The load roller at a pallet fork's tip hangs on a welded swinging arm. This part is the arm's hub.

Datum: middle of the hub, on its axis.
- It turns on a fixed 20 mm pin, between plates whose inner faces are 140 mm apart.
- Two flanged bushes carry it: 23 mm outside, 20 mm deep under a 1.5 mm flange. They need grease from one M6 nipple.
- Welded on are two horns 12 mm thick, centred at ±38 mm, and two roller levers 10 mm thick, centred at ±55 mm.
- Each horn pushes with 10.5 kN, or 16 kN with a load off centre. Both are reached with the forks down, on a line 32.3 mm from the hub's axis.
- A 20 mm rod passes with its axis 29.7 mm from the hub's.
- Skids of 18 mm radius about the same axis guard it from the floor. It must not stand lower than they do.
- 600 a year.

Two neighbours limit the outside: the skids to 36 mm, and the passing rod to less than 39. Standard thick tube of 33.7 x 6.3 mm fits both. It leaves over 2.5 mm to the rod and lies 1.15 mm inside the skids.

Its strength is enough, because the horns sit near the bushes. At 16 kN and an arm of about 21 mm the bending is 331 N m, which gives 104 MPa. The hub also passes the horns' torque on to the roller levers: 16 kN at 32.3 mm is 517 N m at each end, or 88 MPa of shear where the seat thins the wall. Together with the full bending that makes at most 185 MPa, about half the yield point of S355. S355 carries this and welds well.

The tube is faced to 136 mm. With both bush flanges that makes 139, so 1 mm of play is left between the plates.

The seats are 23 mm wide and 21 mm deep, a little more than the bushes need. They are drilled and reamed after welding, since the heat of eight seams would pull finished bores out of line. The tube's own bore between them holds the grease, fed through one tapped hole in the middle.

The model, in build123d:

```python
"""Arm hub."""

import math
from build123d import *

def sin(a): return math.sin(math.radians(a))


def tan(a): return math.tan(math.radians(a))


AFT = (-1, 0, 0)
LEAD = 0.5  # lead-in chamfer
PLATE_T = 10  # frame plates, lugs and levers
TINE_W = 170
TINE_T = 5
BUSH_D = 23
ROD_SLEEVE_D = 30
NIPPLE_D = 6
PIVOT_GRIP = TINE_W - 2 * TINE_T
HUB_D, HUB_BORE, HUB_L, HUB_SEAT = 33.7, 21.1, PIVOT_GRIP - 2 * PLATE_T - 4, 21  # tube 33.7 x 6.3
EYE_R = 18


def outline(*corners):
    """A face from its corners (x, y), or (x, y, r) where the corner is rounded."""
    points = [Vector(c[0], c[1]) for c in corners]
    runs = []
    for k, (corner, here) in enumerate(zip(corners, points)):
        back, on = (points[k - 1] - here).normalized(), (points[(k + 1) % len(points)] - here).normalized()
        r, half = corner[2] if len(corner) > 2 else 0, back.get_angle(on) / 2
        runs.append([here + back * (r / tan(half)), here + (back + on).normalized() * (r / sin(half) - r), here + on * (r / tan(half))] if r else [here])
    edges = []
    for run, after in zip(runs, runs[1:] + runs[:1]):
        if len(run) == 3:
            edges.append(Edge.make_three_point_arc(*run))
        if (after[0] - run[-1]).length > 1e-6:
            edges.append(Edge.make_line(run[-1], after[0]))
    face = Face(Wire(edges))
    return face if face.normal_at().Z > 0 else -face


def facing(x, y, z, way): return Plane((x, y, z), z_dir=way).location


def rod(d, z0, z1, x=0, y=0):
    return Solid.make_cylinder(d / 2, abs(z1 - z0), Plane((x, y, min(z0, z1))))


def turned(*corners):
    """A round piece from its half section: corners (diameter, z), or (diameter, z, chamfer)."""
    points, cut = [Vector(c[0] / 2, c[1]) for c in corners], []
    for k, (corner, here) in enumerate(zip(corners, points)):
        beside = (points[k - 1], points[(k + 1) % len(points)])
        cut += [here + (p - here).normalized() * corner[2] for p in beside] if len(corner) > 2 else [here]
    with BuildPart() as piece:
        with BuildSketch(Plane.XZ):
            add(outline(*[(p.X, p.Y) for p in cut]))
        revolve(axis=Axis.Z)
    return piece.part


HUB_NIPPLE, SLEEVE_NIPPLE, EYE_NIPPLE = [facing(-r, 0, 0, AFT) for r in (HUB_D / 2, ROD_SLEEVE_D / 2, EYE_R)]


def grease_way(place, r):
    """A tapped hole from the outside, at the radius r, into the room between two bushes."""
    return rod(NIPPLE_D, -r, 0).moved(place)


half, seat = HUB_L / 2, HUB_L / 2 - HUB_SEAT
drilled = BUSH_D - 0.5
point = seat - (drilled - HUB_BORE) / 2 / tan(59)
with BuildPart() as hub:
    add(turned((BUSH_D, -half, LEAD), (HUB_D, -half, LEAD), (HUB_D, half, LEAD), (BUSH_D, half, LEAD), (BUSH_D, seat), (drilled, seat),
               (HUB_BORE, point), (HUB_BORE, -point), (drilled, -seat), (BUSH_D, -seat)))
    add(grease_way(HUB_NIPPLE, HUB_D / 2), mode=Mode.SUBTRACT)

result = hub.part
```
